A pool cleaner has two slanted tubes, 33 mm across and 44 mm apart, and needs a light hoop of about 300 mm round the upper one that meets walls and steps and swings 20° each way. Its hub turns on a 46 mm journal, 16.2 mm long, between a flange and spring hooks that reach 24.6 mm radius; the lower tube may end the swing. On the side away from that tube it carries a float on a 3 mm grooved pin, 139 mm out and 43.5 mm above the hub's lower face, with a 3.6 mm tongue and two cheeks 12.1 mm apart; the float must stop at 40° and 70° above the hoop's plane, its heel landing 10 mm outboard of the pin and 2.5 mm below it, its spur 4.2 mm inboard. Allow for a 30 N knock on the rim, under pool water, and 20,000 hoops a year.

The hoop must be light, so it is polypropylene: a rim 306 mm across on three spokes. The hub is a C, open toward the lower tube, and the roots of the two lower spokes meet that tube after 20°. Its bore clears the journal by at least 0.2 mm a side, and the hooks overlap its edge by 1.4 mm.

A 30 N knock along the axis bends a spoke most near its middle. There it is a 17 × 2.9 mm strip with two ribs 7.5 mm high, a section modulus of about 100 mm³, so 30 × 68 / 100 gives 20 MPa. Without the ribs the strip would have only 24 mm³.

Two lugs grip the pin in a 2.92 mm hole. The rim is the float's first stop, and a gusset behind the lugs is the second.

The mould parts on a cone through hub, spokes and rim; one side pin makes the hinge hole.

CAD program (build123d, mm):

```python
"""Deflector ring."""

import math
from build123d import *

WALL = 2.5
DRAFT = 1.0
CORE_DRAFT = 0.6
LEAD_IN = 0.6
TUBE_D = 33
TUBE_X = 22
DISC_R = 225
HUB_H = 16
JOURNAL_R = 23
HUB_PLAY = 0.2
HUB_R = (35, 36.8)
RING_SWING = 20
RIM = ((145.2, 31.5), (147.5, 31.5), (153, 37.8), (152.7, 39), (151.4, 39.4), (151.2, 41), (149, 41), (145.2, 33.5))  # radius, height
SPOKES, SPOKE_T, SPOKE_END = 3, 3.2, (146.5, 34.7)
SPOKE_PLAN = ((28, 21), (44, 14.5, 40), (85, 8, 200), (144, 6))  # along, half width, round
SPOKE_RIB_R, SPOKE_RIB_H, SPOKE_RIB_Y, SPOKE_RIB_T = (25.5, 34), (11, 3.5), 3.8, 2.2  # start and crest; height at the crest and at the rim
FLOAT_PIVOT, FLOAT_ANGLE, FLOAT_SWING = (139, 43.5), 40, 30
PIN_D = 3
PIN_LENGTH = 18
PIN_PRESS = 0.08
EYE_R = 4.2
TONGUE_T = 3.6
TONGUE_PLAY = 0.3
LUG_HALF = 5.6
SPUR, SPUR_LEAN, STOP_GUSSET = 9, 22, (3, 20)  # the gusset's length at top and foot


def tan(degrees):
    return math.tan(math.radians(degrees))


def sin(degrees):
    return math.sin(math.radians(degrees))


def cos(degrees):
    return math.cos(math.radians(degrees))


def polar(point, length, angle):
    return point[0] + length * cos(angle), point[1] + length * sin(angle)


def meet(p, a, q, b):
    """Where the line through p with heading a crosses that through q with heading b."""
    return polar(p, ((q[0] - p[0]) * sin(b) - (q[1] - p[1]) * cos(b)) / sin(b - a), a)


def space(point, y=0.0):
    return Vector(point[0], y, point[1])


def outline(points, plane=Plane.XZ):
    """A polygon; a third number rounds that corner."""
    with BuildSketch(plane) as sketch:
        Polygon(*[p[:2] for p in points], align=None)
        for p in points:
            if len(p) > 2:
                fillet(sketch.vertices().sort_by_distance((p[0], p[1], 0))[0], p[2])
    return sketch.sketch


def turned(*points):
    """The solid that a half section of (radius, height) sweeps about z."""
    with BuildPart() as part:
        revolve(outline(points), Axis.Z)
    return part.part


def rib(points, half, draft=DRAFT):
    """A side outline drawn out to both sides of the middle plane, with draft."""
    with BuildPart() as part:
        extrude(outline(points), half, both=True, taper=draft)
    return part.part


def bar(rows):
    """A long bar along x whose half width is given at some heights: rows of (z, half width)."""
    with BuildPart() as part:
        extrude(outline([(y, z) for z, y in both_sides(rows)], Plane.YZ), 2 * DISC_R, both=True)
    return part.part


def oblong(x0, x1, y0, y1):
    return [(x0, y0), (x1, y0), (x1, y1), (x0, y1)]


def both_sides(points):
    """The closed outline of which points give the +y half."""
    return [*points, *[(p[0], -p[1], *p[2:]) for p in reversed(points)]]


def spoke_top(r):
    return HUB_H + (SPOKE_END[1] - HUB_H) * (r - HUB_R[1]) / (SPOKE_END[0] - HUB_R[1])


bore, skirt = JOURNAL_R + HUB_PLAY, HUB_R[0] - WALL
with BuildPart() as spokes:
    with BuildSketch():
        with PolarLocations(0, SPOKES):
            add(outline(both_sides([*SPOKE_PLAN, (SPOKE_END[0] + 1, 2 * SPOKE_PLAN[-1][1])]), Plane.XY))
    extrude(amount=2 * SPOKE_END[1])
    add(turned((HUB_R[0], HUB_H - SPOKE_T), (SPOKE_END[0], SPOKE_END[1] - SPOKE_T + 0.3), SPOKE_END, (HUB_R[1], HUB_H), (HUB_R[0], HUB_H)), mode=Mode.INTERSECT)
with BuildPart() as stiffener:
    (start, crest), end = SPOKE_RIB_R, SPOKE_END[0] + 0.5
    top = spoke_top(crest) + SPOKE_RIB_H[0]
    add(rib([(start, HUB_H - 1), (HUB_R[1], HUB_H - 1), (end, SPOKE_END[1] - 1), (end + 1, SPOKE_END[1] + SPOKE_RIB_H[1]), (crest, top, 6)], SPOKE_RIB_T, 0))
    add(bar([(HUB_H - 2, SPOKE_RIB_T / 2 + 0.1), (SPOKE_END[1] + 5, SPOKE_RIB_T / 2 - 0.15)]), mode=Mode.INTERSECT)
    # a web under the rib ties the hub's two walls together
    extrude(outline(oblong(bore + 1.5, skirt + 1, -SPOKE_RIB_T / 2, SPOKE_RIB_T / 2), Plane.XY.offset(HUB_H - 1)), HUB_H - 3, (0, 0, -1), taper=CORE_DRAFT)
with BuildPart() as lug:
    x, z = FLOAT_PIVOT
    foot, inner, outer = spoke_top(x - 2 * EYE_R) - 1, TONGUE_T / 2 + TONGUE_PLAY, LUG_HALF
    with BuildSketch(Plane.XZ):
        with BuildLine():
            back, front = polar(FLOAT_PIVOT, EYE_R, 160), polar(FLOAT_PIVOT, EYE_R, 5)
            ThreePointArc(back, (x, z + EYE_R), front)
            Polyline(back, meet(back, 70, (0, foot), 0), meet(front, 95, (0, foot + 2), 0), front)
        make_face()
    extrude(amount=2 * outer, both=True)
    lean = (z + EYE_R - foot) * tan(CORE_DRAFT)
    extrude(outline([(inner - lean, foot), (outer + lean / 2, foot), (outer - lean / 2, z + EYE_R), (inner, z + EYE_R)], Plane.YZ), 2 * x, both=True, mode=Mode.INTERSECT)
with BuildPart() as ring:
    add(turned((bore + LEAD_IN, 0), (bore + WALL, 0), (bore + WALL + 0.2, HUB_H - WALL), (skirt - 0.2, HUB_H - WALL), (skirt, 0), (HUB_R[0] - 0.2, 0), (HUB_R[0], HUB_H / 2),
               (HUB_R[1] - 0.2, HUB_H / 2), (HUB_R[1], HUB_H), (bore, HUB_H), (bore + HUB_H * tan(CORE_DRAFT), 2 * LEAD_IN)))
    add(spokes.part)
    add(turned(*RIM))
    with PolarLocations(0, SPOKES):
        with Locations((0, SPOKE_RIB_Y), (0, -SPOKE_RIB_Y)):
            add(stiffener.part)
    # the hub is open toward the lower tube, whose flanks end the swing
    gap = RING_SWING + math.degrees(math.asin(TUBE_D / (4 * TUBE_X)))
    throat = TUBE_D / 2 + TONGUE_PLAY
    opening = both_sides([(0, throat), (-throat / tan(gap), throat), polar((0, 0), 3 * TUBE_X, 180 - gap)])
    with BuildSketch(Plane.XY.offset(-1)):
        add(outline(opening, Plane.XY))
        offset(amount=HUB_H * tan(CORE_DRAFT) + 0.05, kind=Kind.INTERSECTION)
    extrude(amount=HUB_H + 6, dir=(0, 0, 1), taper=CORE_DRAFT, mode=Mode.SUBTRACT)
    add([lug.part, mirror(lug.part, Plane.XZ, mode=Mode.PRIVATE)])
    # a gusset behind the lugs catches the float's tongue early, so that the float keeps the lever that rolls the cleaner off its back
    flank = FLOAT_ANGLE + FLOAT_SWING + SPUR_LEAN
    near, far = (polar(polar(FLOAT_PIVOT, EYE_R + 0.03, flank + 90), run, flank) for run in (SPUR / 2, SPUR - 1))
    crown, toe = (far[0] - length for length in STOP_GUSSET)
    with BuildPart():
        add(rib([near, far, (crown, far[1]), (toe, spoke_top(toe) - 1), (near[0] + 0.5, spoke_top(near[0]) - 1)], WALL, 0))
        add(bar([(spoke_top(toe) - 2, WALL / 2), (far[1] + 1, WALL / 2 - 0.3)]), mode=Mode.INTERSECT)
    # its face spans the gap between the lugs
    with BuildPart():
        base = spoke_top(near[0]) - 1.5
        add(rib([near, far, (far[0] - WALL, far[1]), (far[0] - WALL - 0.5, base), (near[0] + 0.5, base)], LUG_HALF, 0))
        add(bar([(base, SPOKE_RIB_Y - 0.5), (far[1] + 1, SPOKE_RIB_Y - 0.8)]), mode=Mode.INTERSECT)
    with Locations(Pos(space(FLOAT_PIVOT)) * Rot(90, 0, 0)):
        Cylinder((PIN_D - PIN_PRESS) / 2, 2 * PIN_LENGTH, mode=Mode.SUBTRACT)

result = ring.part
```
